A 40 g video camera in a case 37 mm square has to be held on a plate at the nose of a drone so that the pilot can set its pitch from level to 45° up, and it must stay there at up to 2.7 times gravity. The case has an M2 thread in the middle of each side, for screws 4 mm long, and this pitch axis lies 26 mm above the plate and 1.5 mm behind a line of two pilot holes, 16 mm apart, for 2.2 mm screws. We build 2,000 drones a year, with one bracket in each.

Two side threads on one axis suggest a U: the cheeks touch the case, and tightening the M2 screws clamps the camera at any pitch. I cut it by laser from 1.5 mm aluminium 5052-H32, which folds without cracking at the 1.5 mm inner radius used here. At 2,000 a year it then needs no tool of its own.

The inside width is 37 mm, to match the case. The M2 x 4 screws pass 1.5 mm of sheet and keep 2.5 mm of thread.

The base is 10 mm wide, with two 2.4 mm holes. From 4 mm up, each cheek tapers to a 7 mm eye round its 2.2 mm hole, and leans back by 1.5 mm to reach the pitch axis. A side load of 0.04 x 9.81 x 2.7 = 1.06 N, shared by both cheeks, bends them at their foot with about 3 MPa. The bracket is anodised after folding.

CAD program (FreeCAD, mm):

```python
"""Camera bracket."""

import FreeCAD as App
import Part
from FreeCAD import Vector
from math import acos, atan2, cos, degrees, hypot, radians, sin


def polar(radius, angle, x=0, y=0):
    return x + radius * cos(radians(angle)), y + radius * sin(radians(angle))


def pair(x, y):
    return [(x, y), (-x, y)]


WALL = 2
PLATE = 2.5
SMALL_HOLE = 2.4
NOSE_Z = 50.5
DAMPER_H = 10
PLATFORM_Z = NOSE_Z + PLATE + DAMPER_H
PLATFORM_TOP = PLATFORM_Z + WALL
BRACKET_T, BRACKET_R, BRACKET_Y, BRACKET_W, BRACKET_EYE, BRACKET_SCREW_X = 1.5, 1.5, -51.3, 10, 3.5, 8
CAMERA_Y = -49.8
CAMERA_Z = 91
CAMERA_W = 37


def rounded_block(half_width, y0, y1, z0, z1, radius):
    """A block that is the same left and right, with its two bottom edges along y rounded."""
    block = Part.makeBox(2 * half_width, y1 - y0, z1 - z0, Vector(-half_width, y0, z0))
    edges = [
        e for e in block.Edges
        if abs(e.CenterOfMass.z - z0) < 1e-6 and abs(abs(e.CenterOfMass.x) - half_width) < 1e-6
    ]
    return block.makeFillet(radius, edges)


BRACKET_H = CAMERA_Z - PLATFORM_TOP
BRACKET_ROOT = 4  # the cheeks taper from this height


def bracket_cheek():
    """The straight edges of a cheek (y, z), up to where they touch its eye."""
    eye, out = (CAMERA_Y - BRACKET_Y, BRACKET_H), []
    for way in (-1, 1):
        foot = (way * BRACKET_W / 2, BRACKET_ROOT)
        reach = hypot(foot[0] - eye[0], foot[1] - eye[1])
        out.append((foot, polar(BRACKET_EYE, degrees(atan2(foot[1] - eye[1], foot[0] - eye[0]) + way * acos(BRACKET_EYE / reach)), *eye)))
    return eye, out


half = CAMERA_W / 2
eye, (front, rear) = bracket_cheek()

bracket = rounded_block(half + BRACKET_T, -BRACKET_W / 2, BRACKET_W / 2 + 1, 0, BRACKET_H + 5, BRACKET_R + BRACKET_T)
bracket = bracket.cut(rounded_block(half, -BRACKET_W, BRACKET_W, BRACKET_T, BRACKET_H + 6, BRACKET_R))

corners = [*reversed(front), (-BRACKET_W / 2, -1), (BRACKET_W / 2, -1), *rear]
points = [Vector(-CAMERA_W, y, z) for y, z in corners]
eye_top = Vector(-CAMERA_W, eye[0], eye[1] + BRACKET_EYE)
arc = Part.Arc(points[-1], eye_top, points[0]).toShape()
cheek = Part.Face(Part.Wire([*Part.makePolygon(points).Edges, arc])).extrude(Vector(2 * CAMERA_W, 0, 0))
cheek = cheek.cut(Part.makeCylinder(2.2 / 2, 2 * CAMERA_W, Vector(-CAMERA_W, *eye), Vector(1, 0, 0)))
bracket = bracket.common(cheek)

for x, y in pair(BRACKET_SCREW_X, 0):
    bracket = bracket.cut(Part.makeCylinder(SMALL_HOLE / 2, BRACKET_T, Vector(x, y, 0)))

result = bracket.removeSplitter()
Part.show(result)
```
